- Front pole plate of a loudspeaker motor: it leads a ring magnet's flux inward to a round gap, and the frame is screwed to it.
- Datum: the magnet's front face, z = 0, forward positive.
- Magnet: 100 mm across, 45 mm bore, glued behind.
- Pole: 20 mm steel on the axis, reaching z = 5. About 0.3 mWb crosses the gap, and 1.1 T is wanted there.
- Coil: 22.34 mm outside, 6 mm long, moving 2 mm each way. Keep at least 0.25 mm free round it.
- Frame: flat foot in front, legs reaching 90.6 mm across, four M3 countersunk screws on a 38 mm circle.
- Load: 75 N a screw in a 30 g shock.
- Indoor air; the rim can be seen. The whole motor passes a 102 mm opening.
- Quantity: 5,000 a year.

Flux and field settle the thickness. With a 23 mm bore, the gap's mean diameter is 21.5 mm, and 0.3 mWb / (1.1 T × π × 21.5 mm) gives 4 mm. The coil then overhangs by 1 mm at each end, which steadies the force as it moves. The bore leaves 0.33 mm round the winding.

The material is mild steel S235, blanked from sheet, turned and zinc plated. The bore is turned true to the faces, since it sets the gap all round.

Four M3 threads run right through. Their 4 mm is 1.3 diameters, ample for 75 N each. They open into the magnet's bore, so screw tips may pass the plate.

At 91 mm across, the plate just covers the frame's legs and stays inside the magnet's outline. The outer edges have 0.2 mm chamfers, and six fine grooves 0.06 mm deep run round the visible rim.

The model, in CadQuery:

```python
"""Top plate."""

import cadquery as cq

PLATE_D, PLATE_T, PLATE_CHAMFER = 91, 4, 0.2
GROOVES, GROOVE_PITCH, GROOVE_R, GROOVE_DEPTH = 6, 0.6, 0.5, 0.06  # on the top plate's rim
GAP_D = 23  # top plate's bore
SCREWS = 4
SCREW_CIRCLE = 38
SCREW_D = 3

plate = (
    cq.Workplane("XY")
    .circle(PLATE_D / 2)
    .extrude(PLATE_T)
    .edges("%CIRCLE")
    .chamfer(PLATE_CHAMFER)
    .faces(">Z")
    .workplane()
    .hole(GAP_D)
    .faces("<Z")
    .edges(cq.selectors.RadiusNthSelector(0))
    .chamfer(PLATE_CHAMFER)
)

for i in range(GROOVES):
    z = PLATE_T / 2 + (i - (GROOVES - 1) / 2) * GROOVE_PITCH
    groove = (
        cq.Workplane("XZ")
        .moveTo(PLATE_D / 2 + GROOVE_R - GROOVE_DEPTH, z)
        .circle(GROOVE_R)
        .revolve(360, (0, 0, 0), (0, 1, 0))
    )
    plate = plate.cut(groove)

result = (
    plate.faces(">Z")
    .workplane()
    .polarArray(SCREW_CIRCLE / 2, 0, 360, SCREWS)
    .hole(SCREW_D)
)
```
